A bath toy's cell holder has plastic end walls 1.4 mm thick, and at each of its four cell ends current of up to 0.75 A must pass from inside the wall to a flat pad outside, where a spring finger presses with about 1 N. Heights are from the cell's axis: the wall's notch is 6.0 mm wide with its saddle at +7.1 mm, whose two edges are bevelled 0.4 mm at 45°, and the wall's outer face has a groove 2.1 mm wide and 0.5 mm deep that is open below and ends at +2.0 mm. Inside, either an AA cell's plus pip, 5.5 mm across, or a soldered coil spring of 5.6 mm presses with 3.4 to 6.5 N; the part must stay put when the cells are lifted out, and 400,000 a year make one shape for all four places worthwhile.

A clip over the wall needs no hole and no rivet. The strip is phosphor bronze, 0.2 mm thick and 5.8 mm wide, stamped and nickel plated so that it solders and resists damp. One leg faces the cell and the other is the outside pad. Both reach 4.9 mm below the cell's axis, so pip or spring lands on flat metal.

The legs are bent 2° further in than they sit, so they pinch the wall. A cell that is lifted out could still drag the clip along. A barb 1.5 mm wide and 2 mm long is therefore lanced from the outer pad and leans in by 13°, which is 2 x sin 13° = 0.45 mm. It springs into the 0.5 mm groove and catches under its end.

Nothing is handed, so the same clip fits plus and minus ends.

CAD program (CadQuery, mm):

```python
"""Cell contact, drawn as it sits on the wall, with its legs parallel; free, they are bent 2 degrees further in.

X is 0 on the wall's outer face, and Z is 0 at 4.4 above the cell's axis.
"""

import math
import cadquery as cq

CELL_Z = -4.4
BAY_R = 7.4
END_WALL = 1.4
RIM_Z, ROOF = CELL_Z + 2, CELL_Z + BAY_R  # the upper end of the groove in the wall, and the underside of the lid over the cells
STRIP, BEND_R = 0.2, 0.6
CLIP_W, CLIP_TOP, CLIP_LOW, CLIP_GRIP = 5.8, ROOF - 0.3, -9.3, END_WALL + 0.04
LANCE_W, LANCE_L, LANCE_RISE, LANCE_PLAY = 1.5, 2, 13, 0.2  # a barb in each pad, so that the clips stay when the cells are taken out
LANCE_ROOT = RIM_Z - LANCE_PLAY - LANCE_L

rise = math.radians(LANCE_RISE)
bend = (BEND_R + STRIP / 2) * math.tan(rise / 2)  # from the barb's root to either end of its bend


def on_bend(radius, angle):
    """A point in X and Z on the barb's bend, at an angle from the bend's lower end."""
    return (BEND_R - radius * math.cos(angle), LANCE_ROOT - bend + radius * math.sin(angle))


# from the outside of the holder's front wall: pad, saddle over the wall, and the plate that faces the cell
gap = (
    cq.Workplane("XY", origin=(0, 0, CLIP_LOW))
    .box(CLIP_GRIP, CLIP_W, CLIP_TOP - CLIP_LOW, centered=(False, True, False))
    .edges("|Y and >Z")
    .fillet(BEND_R)
)
clip = (
    cq.Workplane("XY", origin=(-STRIP, 0, CLIP_LOW))
    .box(CLIP_GRIP + 2 * STRIP, CLIP_W, CLIP_TOP + STRIP - CLIP_LOW, centered=(False, True, False))
    .edges("|Y and >Z")
    .fillet(BEND_R + STRIP)
    .cut(gap)
)

window = cq.Workplane("XY", origin=(-STRIP / 2, 0, LANCE_ROOT)).box(
    STRIP, LANCE_W, LANCE_L, centered=(True, True, False)
)
barb = (
    cq.Workplane("XZ")
    .moveTo(-STRIP, CLIP_LOW)
    .lineTo(*on_bend(BEND_R + STRIP, 0))
    .threePointArc(on_bend(BEND_R + STRIP, rise / 2), on_bend(BEND_R + STRIP, rise))
    .polarLine(LANCE_L - bend, 90 - LANCE_RISE)
    .polarLine(STRIP, -LANCE_RISE)
    .lineTo(*on_bend(BEND_R, rise))
    .threePointArc(on_bend(BEND_R, rise / 2), on_bend(BEND_R, 0))
    .lineTo(0, CLIP_LOW)
    .close()
    .extrude(LANCE_W / 2, both=True)
)

result = clip.cut(window).union(barb)
```
